This fixed shaft carries a free-turning tape roller between a steel side plate and a printed nylon head at the front of a small rover. From the plate's inner face, the roller, bored 6.25, occupies 0.3 to 50, and a blind 6.1 mm hole in the head takes the shaft from 50.3 to 54, where it is glued; an M4 × 10 screw comes through the 2.5 mm plate and must draw plate and shaft together. The roller is the first thing to hit a post, with about 295 N across its length, in damp and grit; one shaft a year is enough.

The knock sets the strength. Spread along a 52 mm span, 295 N gives 295 × 52 / 8 = 1,920 N mm, and a 6 mm bar sees 1,920 / 21.2 = 90 MPa, well below stainless steel's yield of about 200.

At 6 mm the shaft leaves the roller 0.25 mm of play and the glue 0.1. The length of 54 mm lets it stand on the bottom of the head's hole while its other end meets the plate squarely, so the screw clamps metal on metal.

That end is tapped M4, 10 mm deep. The screw enters 7.5 mm and so never bottoms. Both ends have a 0.3 mm chamfer, to enter the hole and the roller.

Bright bar already has the diameter and the surface that the roller runs on, so only facing, chamfering and tapping remain. Grade 303 cuts and taps easily.

The model, in CadQuery:

```python
"""Roller shaft. z = 0 is the end that is glued in the head; the tapped end, at z = 54, meets the plate's inner face."""

import cadquery as cq

ROLLER_SHAFT_D = 6
ROLLER_SHAFT_L = 54


def tapped_end(body, d, length):
    """A blind tapped hole, and the tap drill's hole beyond it."""
    return (
        body.faces(">Z").workplane(origin=(0, 0, 0)).hole(d, length)
        .faces(">Z").workplane(origin=(0, 0, 0)).hole(tap_drill(d), length + 3)
    )


def tap_drill(d):
    return {3: 2.5, 4: 3.3}[d]


ROLLER_THREAD, ROLLER_THREAD_L = 4, 10

pin = (
    cq.Workplane("XY")
    .circle(ROLLER_SHAFT_D / 2)
    .extrude(ROLLER_SHAFT_L)
    .faces("<Z or >Z")
    .edges()
    .chamfer(0.3)
)

result = tapped_end(pin, ROLLER_THREAD, ROLLER_THREAD_L)
```
